Several items are screwed to the tubes of a steel cage, whose 4.76 mm walls are too thin for a good thread. This small piece gives each M8 screw its hold.

- Four sit on top of 76.2 mm square tubes, under the feet of a 55 kg junction box. Two hang under 63.5 mm square tubes and hold cable rings.
- The tubes' corner radius is 7 mm, so the narrower ones have 49.5 mm of flat.
- Screws and studs enter by 12 mm.
- A 9 mm hole is already drilled in the tube wall behind each position.
- Load: about 270 N on each screw of the box when the vehicle is launched.
- Welded on, then painted; used in seawater.
- Twelve a year.

Rivet nuts would be quicker, but they are thin and would corrode in a flooded tube. A welded steel pad gives a full thread, so I cut discs from 12.7 mm S355 plate by laser.

The thickness takes all 12 mm of the screw, one and a half diameters, which is ample for 270 N. The thread runs right through; the hole behind it in the tube gives the tap room to run out. I tap after welding, so that spatter and heat don't spoil the thread.

The diameter is 36 mm. On the narrower tube that leaves about 6.7 mm of flat on each side for a fillet weld all round. A round pad has no direction, so it can't be set crooked, and one size serves all six places.

CAD program (OpenSCAD, mm):

```openscad
// Cage pad.

$fn = 96;

PLATE_13 = 12.7;
PAD_D = 36;  // a welded pad gives a screw its thread on a thin wall
M8 = 8;
eps = 0.01;

difference() {
    cylinder(d = PAD_D, h = PLATE_13, center = true);
    cylinder(d = M8, h = PLATE_13 + 2 * eps, center = true);
}
```
